- Carries a drill's head and guides its table. Heights are from the base's deck; the spindle is 450 mm in front of the column's axis.
- Foot: 172 mm bore, ending 217 mm up.
- Table bracket: iron, 180 mm bore; slides and swings between 242 and 994 mm.
- Head: rests at 1,062 mm, with a recess of 228 × 15 mm and six M12 threads on a 254 mm circle.
- Lift rack: 22.2 mm wide, 90.3 to 109.4 mm from the axis, top end at 1,046 mm. It stands on the column's left when the table is in front, and swings with the bracket; its top must be held against the column, and stopped just past 90 degrees each way.
- Coolant hose and pump cable run inside, entering at 132 mm (right) and 84 mm (rear).
- At 10 kN of thrust the whole machine may lean 1.5 mm per metre; strength is for 12 kN.
- Wet with coolant. 300 a year.

Lean sets the wall. With a 148 mm bore it is 16 mm, and 10 kN leans the free 823 mm by 4.5 kN m × 823 mm / (120 GPa × 28 million mm⁴) = 1.1 mm per metre. A 10 mm wall would give 1.6, over the limit before head and base have moved.

The lower end is 172.09 mm, for a press fit, and its shoulder sets the height. It is the weakest section: 12 kN × 450 mm / 226,000 mm³ = 24 MPa, low for GJL-300.

Sand casting gives tube and head flange in one piece, and ground iron slides well in the iron bracket. The flange is 285 mm wide and 22 mm thick. An 8 mm groove in its underside holds the rack's top end, so the rack can swing but not tip away. The 228 mm spigot above centres the head and brings the iron over that groove up to 28 mm. Two 8 mm holes take the pins that stop the rack.

CAD program (OpenSCAD, mm):

```openscad
// Column.

$fn = 96;
eps = 0.01;
ROUND_FN = 192;  // facets of the large turned faces

// A stock size of bar or tool.
function inch(fraction) = fraction * INCH;

RUN = 0.05;
INCH = 25.4;
SMALL_EYE = [12, 22];
PITCH = 1.75;      // M12
CLEARANCE = 13.5;  // M12
DECK_Z = 118;
COLUMN_D = 180;
COLUMN_BORE = 148;
COLUMN_SEAT_D = 172;
COLUMN_FIT = 0.09;  // its oversize in the foot
FOOT_D = 206;
FOOT_H = 217;
COLUMN_SPIGOT_D = 228;  // in the head; it backs the flange over the rack's groove, and makes its root 28 thick
COLUMN_SPIGOT = 14;
COLUMN_TOP = 1180;
FLANGE_D = 285;
FLANGE_H = 22;
HOSE_PORT_D = 25;
HEAD_SCREWS_D = 254;
SWING = 90;
STOP_PIN = 8;
SWING_STOP_R = 97;
RACK_W = inch(7 / 8);
RACK_T = inch(3 / 4);
RACK_BACK = COLUMN_D / 2 + 0.3;
KEEP_R = 2;
KEEP_H = 8;
TOP_STOP_ANGLE = SWING + asin((RACK_W + STOP_PIN + 0.4) / 2 / SWING_STOP_R);

top = COLUMN_TOP - DECK_Z;
end = top + COLUMN_SPIGOT;
edge = 2;
flange_edge = 1;

// The section of the column, as (radius, z) corners.
module column_section() {
    seat = (COLUMN_SEAT_D + COLUMN_FIT) / 2;
    shaft = (COLUMN_D - RUN) / 2;
    flange = FLANGE_D / 2;
    spigot = (COLUMN_SPIGOT_D - RUN) / 2;
    polygon([
        [COLUMN_BORE / 2, 4],
        [seat - edge, 4],
        [seat, 4 + edge],
        [seat, FOOT_H],
        [shaft, FOOT_H],
        [shaft, top - FLANGE_H],
        [flange - flange_edge, top - FLANGE_H],
        [flange, top - FLANGE_H + flange_edge],
        [flange, top - flange_edge],
        [flange - flange_edge, top],
        [spigot, top],
        [spigot, end - edge],
        [spigot - edge, end],
        [COLUMN_BORE / 2, end]
    ]);
}

// A groove in the flange for the rack's top end.
module rack_keep() {
    r0 = COLUMN_D / 2 + 0.2;
    r1 = RACK_BACK + RACK_T + 1;
    z0 = top - FLANGE_H;
    hull() {
        translate([r0, z0 - eps])
            square([r1 - r0, 1]);
        for (r = [r0 + KEEP_R, r1 - KEEP_R])
            translate([r, z0 + KEEP_H - KEEP_R])
                circle(KEEP_R, $fn = 32);
    }
}

module bore(d, z0, z1) {
    translate([0, 0, z0])
        cylinder(d = d, h = z1 - z0);
}

// A blind thread at its major diameter, with the core hole three pitches deeper.
module tapped(d, depth) {
    core = (d - PITCH) / 2;
    floor_z = depth + 3 * PITCH;
    rotate_extrude()
        polygon([
            [0, eps],
            [d / 2, eps],
            [d / 2, -depth],
            [core, -depth],
            [core, -floor_z],
            [0, -floor_z - 0.6 * core]
        ]);
}

difference() {
    rotate_extrude($fn = ROUND_FN)
        difference() {
            column_section();
            rack_keep();
        }

    // the swing stops the rack at both its ends
    for (a = [180 - TOP_STOP_ANGLE, 180 + TOP_STOP_ANGLE])
        rotate([0, 0, a])
            translate([SWING_STOP_R, 0, 0])
                bore(STOP_PIN, top - FLANGE_H - eps, end + eps);

    // hose port
    translate([FOOT_D / 2, 0, 132])
        rotate([0, 90, 0])
            bore(HOSE_PORT_D, -40, 0);

    // foot gland
    translate([0, FOOT_D / 2 + 3, 84])
        rotate([-90, 0, 0])
            bore(HOSE_PORT_D, -40, 0);

    // head screws
    for (a = [0 : 60 : 300])
        rotate([0, 0, a])
            translate([HEAD_SCREWS_D / 2, 0, 0])
                bore(CLEARANCE, top - FLANGE_H - eps, top + eps);

    // column eyes
    for (a = [90, 270])
        rotate([0, 0, a])
            translate([(COLUMN_D - 8) / 2, 0, end])
                tapped(SMALL_EYE[0], SMALL_EYE[1]);
}
```
